Two swivel castors carry the tail of a floor-cleaning robot, and one part must hold both under its 5 mm steel frame pan, whose underside lies 27 mm above the castors' top plates. Measured from the centre line and the line through both swivels, the castors stand 145 mm to each side, with plates 100 mm wide by 85 mm long and M8 holes at 80 × 60 mm; the pan has two 6.6 mm locating holes 145 mm to each side and 51 mm ahead; cables run fore and aft in the top 14 mm under the pan, 40 to 90 mm to each side; and a lifting arm 56 mm wide rises in the middle, from the swivel line rearward. One castor may take 1,000 N at 38 mm of trail, on wet floors, and 400 parts are needed a year.

The part bridges 27 mm and spreads two point loads into a thin pan, so I make it a channel, open upward, with its legs welded to the pan. It is S235, 4 mm thick, laser-cut with two bends, which needs no tool of its own. Bare, it would rust on wet floors, so it is painted together with the pan once it is welded.

The legs stand 106 mm apart outside, close to the 85 mm castor plates. With the trail over one leg, that leg takes about 870 N on a lever of 8.5 mm. Across 100 mm of 4 mm sheet that is 28 MPa.

Two 5 mm pegs on the front leg enter the pan's holes and set the part for welding. Notches 16 mm deep let the cables through both legs, and end where the castor plates begin. A slot 72 mm wide, open to the rear, clears the arm; a 23 mm strip of web and the front leg, which has its full height there, still join the halves. The eight 9 mm holes take M8 screws into weld nuts.

The part in build123d (millimetres):

```python
"""Castor channel."""

from math import copysign, radians, tan
from typing import NamedTuple
from build123d import *

PAN_TOP = 160
PAN_T = 5
CASTOR_X = 145
CASTOR_H = 128
CASTOR_HOLES = (80, 60)
TAB_LONG = 4.5
PEG_WIDE = 5
UP = (0, 0, 1)
SIDES = (1, -1)


class Blank(NamedTuple):
    """A sheet piece in the flat: what the laser cuts, the bends, and the holes (x, y, d, how) that are drilled afterwards."""
    outline: Sketch
    t: float
    bends: list = ()
    drilled: list = ()
    base: tuple = (0, 0)


def allowance(t, angle, radius=None):
    radius = radius or t
    return radians(abs(angle)) * (radius + t * (0.38 if radius <= t else 0.43 if radius <= 3 * t else 0.5))


def deduction(t, angle=90):
    """How much shorter the flat is than the two legs, measured to their outside corner."""
    return 4 * t * tan(radians(abs(angle)) / 2) - allowance(t, angle)


def bend(start, end, angle, **more):
    return {"from": list(start), "to": list(end), "angle": angle, **more}


def panels(blank):
    """The flat faces of a blank with their places once it is bent, and the solids of the bends between them."""
    t, strips = blank.t, []
    for b in blank.bends:
        start, end, wide = Vector(*b["from"]), Vector(*b["to"]), allowance(t, b["angle"], b.get("radius"))
        way = (end - start).normalized()
        strips.append((b, way, wide, Face.make_rect((end - start).length + 0.02, wide, Plane((start + end) / 2, way, UP))))
    flats = blank.outline.cut(*[s[3] for s in strips]).faces() if strips else blank.outline.faces()
    placed, knees = [(min(flats, key=lambda f: f.distance_to((*blank.base, 0))), Location())], []
    for face, place in placed:
        flats = [f for f in flats if f is not face]
        for strip in [s for s in strips if face.distance_to(s[3]) < 1e-4]:
            strips = [s for s in strips if s is not strip]
            b, way, wide, zone = strip
            out = way.cross(Vector(UP))
            out *= copysign(1, out.dot(zone.center() - face.closest_points(zone.center())[0]))
            radius = b.get("radius", t)
            axis = Axis(zone.center() - out * wide / 2 + Vector(0, 0, t + radius if b["angle"] > 0 else -radius), out.cross(Vector(UP)) * copysign(1, b["angle"]))
            for part in (blank.outline & zone).faces():
                if part.area > 1:
                    section = Face.make_rect(part.area / wide, t, Plane(part.center() - out * wide / 2 + Vector(0, 0, t / 2), way, out))
                    knees.append(Solid.revolve(section, abs(b["angle"]), axis).moved(place))
            turn = Location(axis.position) * Location((0, 0, 0), tuple(axis.direction), abs(b["angle"])) * Location(-axis.position - out * wide)
            placed += [(f, place * turn) for f in flats if f.distance_to(zone) < 1e-4]
    return placed, knees


def on_blank(placed, x, y):
    """Where a point of the flat's underside lies once the piece is bent."""
    return min(placed, key=lambda p: p[0].distance_to((x, y, 0)))[1] * Pos(x, y)


CHANNEL_T = 4
CHANNEL_HALF = 53
CHANNEL_PEG_X = 145
CASTOR_BOLTS = [(side * CASTOR_X + i * CASTOR_HOLES[0] / 2, j * CASTOR_HOLES[1] / 2) for side in SIDES for i in SIDES for j in SIDES]


def castor_channel_blank():
    t, half, long, gap = CHANNEL_T, CHANNEL_HALF, 197, 36
    less = deduction(t)
    edge = half + PAN_TOP - PAN_T - CASTOR_H - less
    with BuildSketch() as flat:
        Rectangle(2 * long, 2 * edge)
        with Locations([(side * CHANNEL_PEG_X, -edge) for side in SIDES]):
            Rectangle(PEG_WIDE, 2 * TAB_LONG)
        with Locations([(side * 66, -edge) for side in SIDES]):  # ways for the looms
            RectangleRounded(58, 32, 4, mode=Mode.SUBTRACT)
        with Locations((0, edge)):  # and for the tail arm as it rises
            RectangleRounded(190, 32, 4, mode=Mode.SUBTRACT)
            RectangleRounded(2 * gap, 2 * (edge + 30), 8, mode=Mode.SUBTRACT)
    return Blank(flat.sketch, t, [bend((-long, j * (half - less / 2)), (long, j * (half - less / 2)), 90) for j in SIDES], [(x, y, 9, "drill") for x, y in CASTOR_BOLTS], (CASTOR_X, 0))


blank = castor_channel_blank()

placed, knees = panels(blank)
with BuildPart() as piece:
    add([*[Solid.extrude(face, (0, 0, blank.t)).moved(place) for face, place in placed], *knees])
    if blank.drilled:
        add([Solid.make_cylinder(d / 2, blank.t + 2).moved(on_blank(placed, x, y) * Pos(0, 0, -1)) for x, y, d, _ in blank.drilled], mode=Mode.SUBTRACT)

result = piece.part
```
